Clean water tank of a floor cleaning robot: at least 12 litres, with detergent. 3,000 a year.

Datum: its seat, a rubber mat, on the centre line above the drive axle; x left, y rear, z up.

- Room: bulkhead at y −39, covers at x ±250 and y 183 with rear corners of R130, a tray at z 218.
- Reaching into that room: the base cover's rim (x ±241, y 182, R140, at z 20 to 23); the steel tabs behind the side and rear pads (x ±239 and y 174, up to z 62); the tray's front flange with its nuts (to y −34, from z 193 up); the dock plates' screws (to y 172, at x ±94 and ±126, z 136); the side panels' pegs (to x ±236, at y 48, z 46).
- Pads that hold it: front (±100, −34, 41), sides (±234, 10, 46), rear (±70, 171, 26).
- An actuator at the front fills x −48 to 15, back to y 1; its pin reaches x 22. A 34 mm hose at the rear, on the centre line, comes forward to y 73. Behind y 120 the brake release, its cables and two leads share that space and fill x ±29.
- Through the floor: outlet at (135, 95), hole 22 mm; overflow pipe at (−135, 110), hole 28 mm.
- Through the roof: filler pipe at (−133, 64), hole 48 mm.
- Dock inlet: rear wall, x −100, z 186, hole 18 mm.
- Level switches, holes 20 mm: front wall (x 198, z 26), left wall (y 15, z 188).

The tank must wrap round an actuator and a hose and still hold 12 litres. Rotational moulding in HDPE makes such a closed hollow shape in one piece, with a cheap mould, and HDPE stands detergent if its grade resists stress cracking, which detergent sets off in others.

The body is 470 mm wide, 207 mm long and 213 mm high, which leaves 5 mm under the tray. Its rear corners have 111 mm radius to follow the covers. A front recess of 90 × 43 mm takes the actuator, and a rear one 60 mm wide and 102 mm deep takes the hose and the brake release with its cables. With 4 mm walls about 15 litres fit to the brim.

The walls lean by 1 degree so that the tank leaves its mould, and top and bottom edges are rounded to 11 mm. The outer faces meet the rubber pads, so the full tank can't slide. Rotational moulding holds sizes only to about 1%, which is 2.3 mm at each side, so the pads' thickness is chosen to suit the tank. That doesn't help a large tank past the covers: as drawn, the rear corners clear the base cover's rim by only 0.7 mm and the sides clear the panels' pegs by 1.7 mm, but at 1% over size they grow by 2.0 and 2.3 mm. So the sides must come in to x ±233 and the rear corners go to R115, with side pads 2 mm thicker. That leaves 3.8 mm at the rim and 3.7 mm at the pegs before the spread, and costs about 0.25 litres. All six ports are drilled in a jig afterwards, since rotational moulding doesn't hold a seal's hole closely enough.

CAD program (CadQuery, mm):

```python
"""Clean tank. Heights count from the floor under the robot; the seat lies at z = 154."""

import math
import cadquery as cq

UP = cq.Vector(0, 0, 1)
DOWN = cq.Vector(0, 0, -1)
FRONT = cq.Vector(0, -1, 0)
SHEET = 3
DECK_TOP = 150
TRAY_Z = 375
TANK_FRONT, CLEAN_LOW, CLEAN_TOP = -35, DECK_TOP + 4, TRAY_Z - SHEET - 5
CLEAN_WALL = 4
TANK_DRAFT = 1
CLEAN_PLAN = [(235, TANK_FRONT, 22), (235, 172, 111), (30, 172, 22), (30, 70, 16), (-30, 70, 16), (-30, 172, 22), (-235, 172, 111), (-235, TANK_FRONT, 22),
              (-56, TANK_FRONT, 22), (-56, 8, 14), (34, 8, 14), (34, TANK_FRONT, 22)]
OUTLET = (135, 95)
FILL = (-100, 340)
FILLER_AT = (-133, 64)
FILLER_HOLE = 48
OVERFLOW_AT = (-135, 110)
OVERFLOW_HOLE = 28
FULL_SWITCH = (15, CLEAN_TOP - 25)  # y and z on the clean tank's left wall: it warns at 13.5 litres, 8 seconds of filling before the overflow runs
LEVEL_SENSOR = (198, 180)  # x and z on the front wall
SENSOR_HOLE = 20
TANK_EDGE = 11
TANK_LEAN = math.tan(math.radians(TANK_DRAFT))


def sketch(z, corners, grow=0):
    """The outline of square corners (x, y, radius), counterclockwise, offset outward by grow."""
    points = [cq.Vector(x, y, 0) for x, y, _ in corners]
    outline = cq.Workplane("XY", origin=(0, 0, z))
    for k, corner in enumerate(corners):
        a = (points[k] - points[k - 1]).normalized()
        b = (points[(k + 1) % len(points)] - points[k]).normalized()
        tip = points[k] + (a + b).cross(UP) * grow
        r = corner[2] + grow * math.copysign(1, a.cross(b).z)
        start, end = tip - a * r, tip + b * r
        middle = tip + (b - a) * (r * (1 - math.sqrt(0.5)))
        outline = outline.lineTo(start.x, start.y) if k else outline.moveTo(start.x, start.y)
        outline = outline.threePointArc((middle.x, middle.y), (end.x, end.y))
    return outline.close().val()


def clean_body(grow=0):
    """The drafted tank with rounded ends, offset outward by grow."""
    low = sketch(CLEAN_LOW - grow, CLEAN_PLAN, grow)
    top = sketch(CLEAN_TOP + grow, CLEAN_PLAN, grow - (CLEAN_TOP - CLEAN_LOW) * TANK_LEAN)
    body = cq.Workplane(obj=cq.Solid.makeLoft([low, top], True))
    return body.faces("<Z or >Z").edges().fillet(TANK_EDGE + grow)


def rod(point, way, d, length):
    return cq.Workplane(cq.Plane(origin=point, normal=way)).circle(d / 2).extrude(length)


OUTLET_AT = cq.Vector(*OUTLET, CLEAN_LOW)
FILL_AT = cq.Vector(FILL[0], CLEAN_PLAN[1][1] - (FILL[1] - CLEAN_LOW) * TANK_LEAN, FILL[1])
LEVEL_SEAT = cq.Vector(LEVEL_SENSOR[0], TANK_FRONT + (LEVEL_SENSOR[1] - CLEAN_LOW) * TANK_LEAN, LEVEL_SENSOR[1])
FULL_SEAT = cq.Vector(CLEAN_PLAN[0][0] - (FULL_SWITCH[1] - CLEAN_LOW) * TANK_LEAN, *FULL_SWITCH)
STRAINER_HOLE = 22
CLEAN_PORTS = [
    (OUTLET_AT, UP, STRAINER_HOLE),
    (cq.Vector(*OVERFLOW_AT, CLEAN_LOW), UP, OVERFLOW_HOLE),
    (FILL_AT, FRONT, 18),
    (cq.Vector(*FILLER_AT, CLEAN_TOP), DOWN, FILLER_HOLE),
    (LEVEL_SEAT, cq.Vector(0, 1, -TANK_LEAN).normalized(), SENSOR_HOLE),
    (FULL_SEAT, cq.Vector(-1, 0, -TANK_LEAN).normalized(), SENSOR_HOLE),
]

clean = clean_body().cut(clean_body(-CLEAN_WALL))  # 15 litres to the brim
for point, way, d in CLEAN_PORTS:
    clean = clean.cut(rod(point - way * 2, way, d, CLEAN_WALL + 5))

result = clean
```
